- Side wall of a toy turret. It carries the gearmotor that tilts a platform, and it limits the tilt.
- Datum: y from the wall's mid-length, z from the deck that the turret turns on. The wall must not touch the deck.
- Gearmotor, inside: shaft at z 45.5, boss 8 x 2, case 32 across centred at z 38, ear screws of 2.3 mm at y ±20, z 38.
- Floor: centred at z 6.25, 2.5 thick, tabs 10 long at y ±14.25, screw at y 0.
- Front and rear walls: centred at y ±34.5, 2.5 thick, tabs 7 long at z 16.65 ± 6.5, screw at z 16.65.
- A dog on the shaft's hub enters the wall by 2 mm, at radius 5.5 to 9.5 and 20° wide. It points down at zero tilt. It must stop at 40° down and 45° up, with 52 N.
- Platform: underside 22 from the tilt axis, from 26.5 behind it to 40 ahead.
- Screw in the deck, 2.3 mm: its tip is level with the deck's top, or proud of it where the plywood is thin, and passes under the wall at y ±25 as the turret turns.
- 10,000 per year.

One flat panel can hold the motor, the box joints and the tilt stops, so it is laser-cut from 2.5 mm plywood.

The stops are an arc cut round the shaft. Travel of 85° plus the dog's 20° makes it 105° long, out to radius 10, and it runs into an 8.2 hole for the boss. The dog presses on 4 x 2 mm of edge: 52 / 8 = 6.5 MPa.

The outline follows what moves above it. At the full 43 mm height, the wall's top edge, 34 mm behind the tilt axis, would lie 22.3 mm from it, measured square to the platform at 45° up, and would hit the underside at 22. So the ends drop to 32.5 mm, and only the middle 50 mm rises to 43, which leaves wood round the ear screws. A crown of radius 17 covers the 32 mm gearbox.

The foot is 0.8 mm above the deck. Over the path of the deck's screw tip, from 19 to 28 mm on each side of the middle, a notch raises that to 1.8 mm. Slots have 0.2 play, box screws pass through 2.5 holes, and the ear screws bite in 1.8 pilots.

The model, in CadQuery:

```python
"""Motor wall, seen from the gearmotor's side: x is the brief's y, positive ahead, and y is the brief's z plus 27.5."""

import math
import cadquery as cq

TILT_RANGE = (-40, 45)  # degrees from stop to stop, positive up
PLY = 2.5
PLAY = 0.2
TAB = 10
PILOT, CLEAR = 1.8, 2.5
BASE_WALL_H = 25
DECK_TOP = BASE_WALL_H + PLY
SHAFT_OFF = 7.5
EAR_PITCH = 40
BOSS_D = 8
SEAT = 3 * PLY  # from the deck's underside to the floor's
SHAFT_HUB_D = 20
DOG_ANGLE = 20
TURRET_L = 78
TURRET_FOOT, TURRET_RIM, TURRET_STEP = DECK_TOP + 0.8, 60, 70.5
STEP_L, CROWN_R = 50, 17
CROSS_Y, CROSS_Z = 34.5, (TURRET_FOOT + TURRET_RIM) / 2
CROSS_TAB, CROSS_TAB_OFF = 7, 6.5
FLOOR_Z, FLOOR_TAB_Y = BASE_WALL_H + SEAT + PLY / 2, 14.25
RELIEF_FROM, RELIEF_TO, RELIEF_H = 19, 28, 1  # notches in the lower edges
TILT_Z = 73


def symmetric(half):
    """A plate from the right half of its outline, (x, y, corner radius) from the bottom up."""
    corners = half + [(-x, y, r) for x, y, r in reversed(half)]
    plate = cq.Workplane("XY").polyline([c[:2] for c in corners]).close().extrude(PLY / 2, both=True)
    return round_corners(plate, corners)


def round_corners(body, corners):
    for x, y, r in corners:
        if r:
            body = body.edges(cq.selectors.NearestToPointSelector((x, y, 0))).fillet(r)
    return body


def polar(r, angle):
    return r * math.cos(math.radians(angle)), r * math.sin(math.radians(angle))


def stop_window(dog_way, limits):
    """In a fixed panel: the hole of the gearbox's boss, and the arc whose ends stop the hub's dog"""
    start, end = 90 * dog_way + limits[0] - DOG_ANGLE / 2, 90 * dog_way + limits[1] + DOG_ANGLE / 2
    middle = (start + end) / 2
    inner, outer = (BOSS_D + PLAY) / 2, SHAFT_HUB_D / 2
    window = (
        cq.Workplane("XY")
        .moveTo(*polar(inner, start))
        .lineTo(*polar(outer, start))
        .threePointArc(polar(outer, middle), polar(outer, end))
        .lineTo(*polar(inner, end))
        .threePointArc(polar(inner, middle + 180), polar(inner, start))
        .close()
        .extrude(PLY, both=True)
    )
    return round_corners(window, [(*polar(outer, a), 0.4) for a in (start, end)])


def pair(places, off, along):
    """The two tabs beside each screw."""
    return [(x + s * off * (along == "x"), y + s * off * (along == "y")) for x, y in places for s in (-1, 1)]


EARS = [(s * EAR_PITCH / 2, TILT_Z - SHAFT_OFF) for s in (-1, 1)]
CROSS_JOINTS = [(s * CROSS_Y, CROSS_Z) for s in (-1, 1)]


def turret_wall():
    crown_z = TILT_Z - SHAFT_OFF
    crown_foot = math.sqrt(CROWN_R ** 2 - (TURRET_STEP - crown_z) ** 2)
    wall = symmetric([(TURRET_L / 2, TURRET_FOOT, 3.5), (TURRET_L / 2, TURRET_RIM, 3), (STEP_L / 2, TURRET_RIM, 2), (STEP_L / 2, TURRET_STEP, 2.5)])
    wall = wall.union(cq.Workplane("XY").center(0, crown_z).circle(CROWN_R).extrude(PLY / 2, both=True))
    wall = round_corners(wall, [(s * crown_foot, TURRET_STEP, 2) for s in (-1, 1)])
    relief = (
        cq.Workplane("XY")
        .rect(RELIEF_TO - RELIEF_FROM, 2 * RELIEF_H)
        .extrude(PLY, both=True)
        .edges("|Z")
        .fillet(0.5)
    )
    for s in (-1, 1):
        wall = wall.cut(relief.translate((s * (RELIEF_FROM + RELIEF_TO) / 2, TURRET_FOOT, 0)))
    return (
        wall
        .pushPoints(pair(CROSS_JOINTS, CROSS_TAB_OFF, "y"))
        .rect(PLY + PLAY, CROSS_TAB + PLAY)
        .extrude(PLY, both=True, combine="cut")
        .pushPoints(pair([(0, FLOOR_Z)], FLOOR_TAB_Y, "x"))
        .rect(TAB + PLAY, PLY + PLAY)
        .extrude(PLY, both=True, combine="cut")
        .pushPoints([*CROSS_JOINTS, (0, FLOOR_Z)])
        .circle(CLEAR / 2)
        .extrude(PLY, both=True, combine="cut")
    )


blank, window = turret_wall(), stop_window(-1, TILT_RANGE)
result = (
    blank
    .cut(window.translate((0, TILT_Z, 0)))
    .pushPoints(EARS)
    .circle(PILOT / 2)
    .extrude(PLY, both=True, combine="cut")
)
```
